Between a sealed gearmotor and the front wheel of a pool cleaner, this part carries the drive across a gap with little side load on the motor's shaft. Positions run outboard from the flange face of a plain bush, whose 14 mm bore reaches back to -12 mm. The motor's shaft ends at -31.4 mm, with two flats 5.5 mm apart on its last 12.5 mm, 8 mm across. The seal housing's face is at -45.4 mm. The wheel's ring gear, 69 teeth of module 1.5 at 20 degrees, begins at 1.1 mm, the wheel's web is at 17.6 mm, and the axes are 36.75 mm apart. The wheel must turn at 1/3.45 of the shaft's speed, and peak torque is 1.3 N m. The shaft must come free without tools once the wheel is off. It works in pool water; the yearly need is 300,000.

The shaft stops far short of the wheel, so pinion and extension are one acetal moulding, 61 mm long. It has 20 teeth, 12 mm wide. Peak torque puts 1.3 / 0.015 = 87 N on a tooth, about 15 MPa at its root.

A 13.85 mm journal runs in the bush right beside the teeth, which takes their side force. The flatted socket has 0.25 mm play on the shaft, so the part slides off by hand. The shaft still gets a little side load: the teeth's middle stands 8.1 mm outboard of the bush, so the part tips about the bush's edge until the socket's mouth, 43 mm back, touches the shaft. At peak torque the teeth push with 87 / cos 20° = 92 N, and the shaft gets 92 x 8.1 / 43 = 17 N, under a fifth of that. A cone at the socket's mouth finds the shaft in blind assembly.

No clip holds it: its nose ends 0.6 mm from the wheel's web, and a 17 mm shoulder stops it at the bush. The rest of the bore is hollow and the gear body cored, which keeps the walls even. The journal has no draft, so that its play is the same along the whole bush.

The part in build123d (millimetres):

```python
"""Drive pinion. z runs outboard, and the bush's flange face is at z = -0.6.

TRACK_X, PINION_END_X and OUTPUT_X are measured from the cleaner's middle; z = 0 is at TRACK_X."""

import math
from build123d import *

DRAFT, FINE_DRAFT = 1, 0.6  # on walls and bosses; on ribs and teeth
TRACK_X = 156
WHEEL_WEB = (17, 19.6)
MODULE = 1.5
PINION_TEETH = 20
BACKLASH = 0.3
GEAR_FACES = (1.5, 13.5)
SHAFT_D = 8
SHAFT_FLATS = 5.5
PINION_JOURNAL = 14
PINION_END_X = 111.5
PINION_PLAY = 0.25
SIDE_WEB = (-4.4, -1.6)
OUTPUT_X = (82, 93.5, 95, 124)


def lean(height, degrees=DRAFT):
    return abs(height) * math.tan(math.radians(degrees))


def polar(r, degrees, centre=(0, 0)):
    return centre[0] + r * math.cos(math.radians(degrees)), centre[1] + r * math.sin(math.radians(degrees))


def oblong(x0, x1, y0, y1, r=0):
    return [(x0, y0, r), (x1, y0, r), (x1, y1, r), (x0, y1, r)]


def outline(corners, inset=0.0, z=0.0):
    """A closed wire through corners (x, y, radius), moved inward by inset."""
    spots = [Vector(p[0], p[1], z) for p in corners]
    turn = math.copysign(1, sum(a.cross(b).Z for a, b in zip(spots, spots[1:] + spots[:1])))
    arcs = []
    for k, corner in enumerate(corners):
        a, b = (spots[k] - spots[k - 1]).normalized(), (spots[(k + 1) % len(spots)] - spots[k]).normalized()
        na, nb = Vector(-a.Y, a.X) * turn, Vector(-b.Y, b.X) * turn
        tip = spots[k] + (na + nb) * (inset / (1 + na.dot(nb)))
        if len(corner) < 3 or not corner[2]:
            arcs.append([tip])
            continue
        r = max(corner[2] - inset * math.copysign(1, a.cross(b).Z * turn), 0.3)
        half = math.acos(a.dot(b)) / 2
        arcs.append([tip - a * (r * math.tan(half)), tip + (b - a).normalized() * (r / math.cos(half) - r), tip + b * (r * math.tan(half))])
    edges = []
    for arc, after in zip(arcs, arcs[1:] + arcs[:1]):
        if len(arc) == 3:
            edges.append(Edge.make_three_point_arc(*arc))
        edges.append(Edge.make_line(arc[-1], after[0]))
    return Wire(edges)


def drafted(corners, z0, z1, draft=DRAFT, inset=0.0):
    """A prism with that plan at z0, which narrows toward z1 by the draft."""
    if not draft:
        return Solid.extrude(Face(outline(corners, inset, z0)), (0, 0, z1 - z0))
    return Solid.make_loft([outline(corners, inset, z0), outline(corners, inset + lean(z1 - z0, draft), z1)], ruled=True)


def post(d, z0, z1, draft=DRAFT):
    """A round boss or core pin, d across at z0, which narrows toward z1 by the draft."""
    plane = Plane((0, 0, z0), z_dir=(0, 0, z1 - z0))
    return Solid.make_cone(d / 2, d / 2 - lean(z1 - z0, draft), abs(z1 - z0), plane) if draft else Solid.make_cylinder(d / 2, abs(z1 - z0), plane)


def block(x0, x1, y0, y1, z0, z1):
    return drafted(oblong(min(x0, x1), max(x0, x1), y0, y1), z0, z1, 0)


def turned(profile):
    """A half section (r, z, radius), revolved about z."""
    return Solid.revolve(Plane.XZ * Face(outline(profile)), 360, Axis.Z)


def two_flats(d, across_flats, z0, z1):
    """A shaft end or bore with flats toward +x and -x."""
    return (post(d, z0, z1, 0) & block(-across_flats / 2, across_flats / 2, -d, d, z0, z1)).solid()


def path(spots):
    """A closed wire: a pair of points starts an arc through the second, a single point a line."""
    edges = []
    for spot, after in zip(spots, spots[1:] + spots[:1]):
        curved = len(spot) == 2 and (Vector(spot[1]) - Vector(spot[0])).cross(Vector(after[0]) - Vector(spot[0])).length > 1e-3
        edges.append(Edge.make_three_point_arc(*spot, after[0]) if curved else Edge.make_line(spot[0], after[0]))
    return Wire(edges)


def involute(teeth, addendum, dedendum, thinner, z, first=0):
    """A spur gear's outline at 20 degrees, with a tooth at the angle first."""
    r = MODULE * teeth / 2
    base, tip, root, spots = r * math.cos(math.radians(20)), r + addendum, r - dedendum, []
    unroll = lambda at: math.tan(math.acos(base / at)) - math.acos(base / at)
    half = lambda at: math.degrees(math.pi / (2 * teeth) - thinner / (2 * r) + unroll(r) - unroll(max(at, base)))
    start = max(root, base + 0.1)
    for k in range(teeth):
        at = lambda radius, side: (*polar(radius, first + k * 360 / teeth + side * half(radius)), z)
        spots += [(at(root, -1),)] * (root < start) + [(at(start, -1), at(r, -1)), (at(tip, -1),), (at(tip, 1), at(r, 1))] + [(at(start, 1),)] * (root < start) + [(at(root, 1),)]
    return path(spots)


def pinion_teeth(hub_d):
    z0, z1 = GEAR_FACES
    slope = lean(z1 - z0, FINE_DRAFT)
    teeth = Solid.make_loft([involute(PINION_TEETH, MODULE - k * slope, 1.25 * MODULE + k * slope, BACKLASH / 2 + (2 * k - 0.4) * slope, z) for k, z in enumerate(GEAR_FACES)], ruled=True)
    return teeth - (post(MODULE * (PINION_TEETH - 2.5) - 4.4, z1, z0 + 2.6) - post(hub_d, z0, z1 + 1))


(z0, z1), end, seat, journal = GEAR_FACES, PINION_END_X - TRACK_X, OUTPUT_X[3] - TRACK_X, (PINION_JOURNAL - 0.15) / 2
with BuildPart() as gear:
    add(pinion_teeth(PINION_JOURNAL + 0.6))
    add([post(17, z0, SIDE_WEB[1] + 1.2), turned([(0, z0), (journal, z0), (journal, end + 1), (journal - 0.6, end), (0, end)])])
    add(post(PINION_JOURNAL, z1, WHEEL_WEB[0] - 0.6))  # the wheel's web keeps it on its shaft
    add(post(SHAFT_D + 0.5, seat + 0.5, WHEEL_WEB[0], -DRAFT), mode=Mode.SUBTRACT)
    add(two_flats(SHAFT_D + PINION_PLAY, SHAFT_FLATS + PINION_PLAY, end, seat + 1), mode=Mode.SUBTRACT)  # it floats on the flats, and slips off by hand
    add(Solid.make_cone(SHAFT_D / 2 + 0.6, SHAFT_D / 2 - 1.3, 1.9, Plane.XY.offset(end)), mode=Mode.SUBTRACT)

result = gear.part
```
